The instrument's case has a horizontal gap between its lower skirt and its cover. We want dark, ribbed trim to fill it along the front part of each side. The trim round the corner and across the front will be cut from the section you choose, with mitres.

Datum: the skirt's upper face at the case's front corner, in the plane of the side wall. The cover's edge lies 30 mm above. The length runs from 0 to 416.5 mm, where plain trim takes over. Behind the wall's plane there is 13.5 mm of room. The skirt's upper face is flat from 3 to 13 mm in. The trim may stand up to 2 mm proud.

It carries no load but gets knocked and wiped with cleaning agents. 300 side lengths a year.

Long, constant in section and mitred elsewhere: that calls for an extruded profile. I choose 6063-T6, sawn square at 416.5 mm and powder-coated dark. One die also serves the corner and front lengths.

The section is a channel 29.1 mm high and 12 mm deep, open at the back. Four ribs, 4.5 mm wide and 2.2 mm high, stand 8.2 mm apart, with the outer two flush with its edges. The grooves narrow from 3.7 mm at the mouth to 2.7 mm at the floor, so a cloth reaches in. The lips, and the web behind the grooves, are 1.8 mm thick.

The crests stand 1 mm proud of the case. The lower lip then reaches 11 mm in and lies on 8 mm of the skirt's flat, enough to bond it along its whole length without a visible screw.

A section as high as the gap doesn't fit: with two coats of 0.08 mm and 0.2 mm of adhesive it takes up 30.36 mm of 30, and holds the cover's edge up. At 29.1 mm it takes up 29.46 mm. With 0.2 mm of tolerance on the profile, that leaves 0.34 mm for the folded sheets.

The part in build123d (millimetres):

```python
"""Side band."""

from functools import cache
from build123d import *

CHASSIS_X0 = -372
CHASSIS_X1 = 235
CASE_X = (CHASSIS_X0 + CHASSIS_X1) / 2
CASE_L = 610
BAND_H, BAND_PLAY = 30, 0.9  # the gap's height, and the room in it for coats, adhesive and tolerances
BAND_DEPTH, BAND_WALL, RIB_W, RIB_H, RIBS, RIBS_END = 12, 1.8, 4.5, 2.2, 4, 43


def band_outline():
    """The ribbed trim's section: depth from the ribs' crests, and height from its middle."""
    height = BAND_H - BAND_PLAY
    step, web, h = (height - RIB_W) / (RIBS - 1), RIB_H + BAND_WALL, height / 2
    grooves = [p for k in range(RIBS - 1) for z in [-h + RIB_W + k * step] for p in ((0, z), (RIB_H, z + 0.5), (RIB_H, z + step - RIB_W - 0.5), (0, z + step - RIB_W))]
    return [(0, -h), *grooves, (0, h), (BAND_DEPTH, h), (BAND_DEPTH, h - BAND_WALL), (web, h - BAND_WALL), (web, BAND_WALL - h), (BAND_DEPTH, BAND_WALL - h), (BAND_DEPTH, -h)]


SIDE_BAND_L = RIBS_END - CASE_X + CASE_L / 2


def ribbed_band(length, mitres):
    with BuildPart() as band:
        with BuildSketch(Plane.YZ):
            Polygon(*band_outline(), align=None)
        extrude(amount=length)
        for x, s in ((0, 1), (length, -1))[:mitres]:
            split(bisect_by=Plane(origin=(x, 0, 0), z_dir=(s, -1, 0)))
    return band.part


@cache
def make_side_band():
    return ribbed_band(SIDE_BAND_L, 0)


result = make_side_band()
```
